- Joins an electric motor to a gearbox and holds the motor's front bearing and oil seal.
- Datum: the gearbox face; lengths run toward the motor.
- Gearbox: recess 60 mm across and 3 mm deep, with an O-ring in its floor; four M6 studs on a 118 mm circle at 0, 90, 180 and 270 degrees, ending at 14.5. Their nuts must be reachable with the motor complete.
- Shaft 20 mm; bearing 47 x 14 mm from 9 to 23, held both ways; seal 35 x 7 mm on the gearbox side.
- Motor frame: starts at 46, bore 108.5 mm; four M5 rods at 65 mm radius on the diagonals. The winding, 96 mm across, reaches forward to 33.5.
- Loads: about 10 kg of motor overhanging by about 110 mm, 0.9 kN at the pinion, 0.23 kN thrust either way.
- Warm oil on one side, hose water outside. 5,000 a year.

The bearing seat must keep its fit when hot. Over 60 degrees an aluminium seat of 47 mm would open by about 0.03 mm more than the steel ring, while iron grows nearly as the ring does. So the part is sand-cast iron, with both spigots and the seats turned.

The 132 mm flange is 8 mm thick. Behind it the body narrows to 98 mm before it widens into a bell of 121 mm. This waist leaves 14.5 mm in which each nut can be lifted off its stud and taken out sideways. Two gussets, 17 mm wide, bridge the waist.

The bearing rests on a step at 9 mm and is held by a circlip groove behind it. Corner ears 9 mm thick take the threads for the M5 rods outside the bell. A 4 mm spigot centres the frame.

The model, in build123d:

```python
"""Flange shield."""

import math
from collections import namedtuple
from build123d import *

UP = (Align.CENTER, Align.CENTER, Align.MIN)
DOWN = (Align.CENTER, Align.CENTER, Align.MAX)
DRAFT = 1
BREAK = 0.5  # chamfer on turned edges
CLEAR = {2.5: 2.9, 4: 4.5, 5: 5.5, 6: 6.6, 12: 13.5}


def polar(radius, angle, centre=(0, 0)):
    return centre[0] + radius * math.cos(math.radians(angle)), centre[1] + radius * math.sin(math.radians(angle))


Ring = namedtuple("Ring", "bore outer width")
MOTOR_BEARING = Ring(20, 47, 14)
MOTOR_SEAL = Ring(20, 35, 7)
Clip = namedtuple("Clip", "thick groove slot lug back hole gap")
CLIP_47 = Clip(1.75, 49.5, 1.85, 6.4, 4.4, 2.5, 7.3)
EDGE_R = 3
MOTOR_FACE_X = 95
FLANGE_D = 132
RECESS_D = 60
STUD_AT = [polar(59, 90 * k) for k in range(4)]
FLANGE_X = MOTOR_FACE_X
FRAME_X = 141
SHIELD_L = FRAME_X - FLANGE_X
FLANGE_T, NECK_R, BELL_Z, BELL_FACE_R, SHOULDER_Z, BELL_R, BELL_ROUND = 8, 49, 22.5, 52.5, 31.5, 60.5, 20
EAR_T, EAR_OUT, EAR_R, EAR_BLEND, CAST_ROUND = 9, 52, 6, 3, 1.2
RIB_ANGLE, RIB_W, RIB_R, RIB_SLOPE, RIB_BLEND = 20, 17, 62, 62, 1.2
NOSE_H, SPIGOT_H, SPIGOT_BORE, SPIGOT_PLAY = 2.5, 4, 104, 0.03
DRIVE_BEARING_Z, DRIVE_HUB_Z, DRIVE_HUB_R = 9, 29, 30
DRIVE_CLIP_Z = DRIVE_BEARING_Z + MOTOR_BEARING.width
DIAGONALS = (45, 135, 225, 315)
TIE_R = 65
TIE_AT = [polar(TIE_R, a) for a in DIAGONALS]
STOP_BORE = 108.5


def revolved(points, rounds=()):
    """A solid about Z from (radius, z) points; rounds are (point, fillet radius)."""
    with BuildPart() as body:
        with BuildSketch(Plane.XZ) as section:
            Polygon(*points, align=None)
            for point, radius in rounds:
                fillet(section.vertices().sort_by_distance(point)[0], radius)
        revolve(axis=Axis.Z)
    return body.part


def lead_in(d, side=BREAK):
    """The 30 degree chamfer at the mouth of a bore that runs up from z = 0."""
    return revolved([(0, 0), (d / 2 + side, 0), (d / 2 - side, 2 * side * math.sqrt(3)), (0, 2 * side * math.sqrt(3))])


def rim_edge(part, z):
    """The largest circle at that height."""
    return part.edges().filter_by(GeomType.CIRCLE).filter_by_position(Axis.Z, z - 0.01, z + 0.01).sort_by(SortBy.RADIUS)[-1]


def flange_shield_body():
    nose, spigot = (RECESS_D - SPIGOT_PLAY) / 2, (STOP_BORE - SPIGOT_PLAY) / 2
    root, throat, brow, shoulder = (NECK_R, FLANGE_T), (NECK_R, BELL_Z), (BELL_FACE_R, BELL_Z), (BELL_R - 0.2, SHOULDER_Z)
    inside = [(SPIGOT_BORE / 2 - 0.6, SHOULDER_Z + 2), (NECK_R - 6, BELL_Z + 3), (NECK_R - 7, FLANGE_T + 0.5), (DRIVE_HUB_R + 1, FLANGE_T + 0.5)]
    with BuildPart() as ears:
        with BuildSketch(Plane.XY.offset(SHIELD_L + SPIGOT_H)):
            RectangleRounded(2 * EAR_OUT, 2 * EAR_OUT, EAR_R)
        extrude(amount=-EAR_T - SPIGOT_H, taper=DRAFT)
        fillet(ears.edges().group_by(Axis.Z)[0], CAST_ROUND)
    with BuildPart() as ribs:
        with BuildSketch(Plane.XZ.rotated((0, 0, RIB_ANGLE))), Locations((0, FLANGE_T - 2)):
            Trapezoid(2 * RIB_R, SHOULDER_Z - FLANGE_T, RIB_SLOPE, align=(Align.CENTER, Align.MIN))
        extrude(amount=RIB_W / 2, both=True)
        fillet([e for e in ribs.edges() if e.bounding_box().size.Z > 1], CAST_ROUND)
    with BuildPart() as body:
        add(revolved([(0, -NOSE_H), (nose, -NOSE_H), (nose, 0), (FLANGE_D / 2, 0), (FLANGE_D / 2, FLANGE_T), root, throat, brow, shoulder,
                      (BELL_R, SHIELD_L + SPIGOT_H), (0, SHIELD_L + SPIGOT_H)], [(shoulder, BELL_ROUND), (brow, 4), (throat, 1.5), (root, 2)]))
        add(ears.part)
        fillet([e for e in body.edges(Select.NEW) if e.center().Z < SHIELD_L], EAR_BLEND)
        add(ribs.part)
        fillet(body.edges(Select.NEW), RIB_BLEND)
        split(bisect_by=Plane.XY.offset(SHIELD_L), keep=Keep.BOTTOM)
        with Locations((0, 0, SHIELD_L)):
            Cylinder(spigot, SPIGOT_H, align=UP)
        add(revolved([(0, SHIELD_L + SPIGOT_H), (SPIGOT_BORE / 2, SHIELD_L + SPIGOT_H), *inside, (DRIVE_HUB_R, DRIVE_HUB_Z), (0, DRIVE_HUB_Z)],
                     [(corner, EDGE_R) for corner in inside]), mode=Mode.SUBTRACT)
    return body.part


with BuildPart() as shield:
    add(flange_shield_body())
    chamfer([rim_edge(shield, z) for z in (-NOSE_H, SHIELD_L + SPIGOT_H)], BREAK)
    with Locations((0, 0, DRIVE_HUB_Z)):
        CounterBoreHole(MOTOR_SEAL.outer / 2, MOTOR_BEARING.outer / 2, DRIVE_HUB_Z - DRIVE_BEARING_Z)
    for mouth, ring in ((Plane.XY.offset(-NOSE_H), MOTOR_SEAL), (Plane.XY.offset(DRIVE_HUB_Z).reverse(), MOTOR_BEARING)):
        add(mouth * lead_in(ring.outer), mode=Mode.SUBTRACT)
    with Locations((0, 0, DRIVE_CLIP_Z + CLIP_47.thick)):
        Cylinder(CLIP_47.groove / 2, CLIP_47.slot, align=DOWN, mode=Mode.SUBTRACT)
    with Locations(*STUD_AT):
        Cylinder(CLEAR[6] / 2, FLANGE_T, align=UP, mode=Mode.SUBTRACT)
    with Locations((0, 0, SHIELD_L)), Locations(*TIE_AT):
        Cylinder(2.5, EAR_T, align=DOWN, mode=Mode.SUBTRACT)  # M5

result = shield.part
```
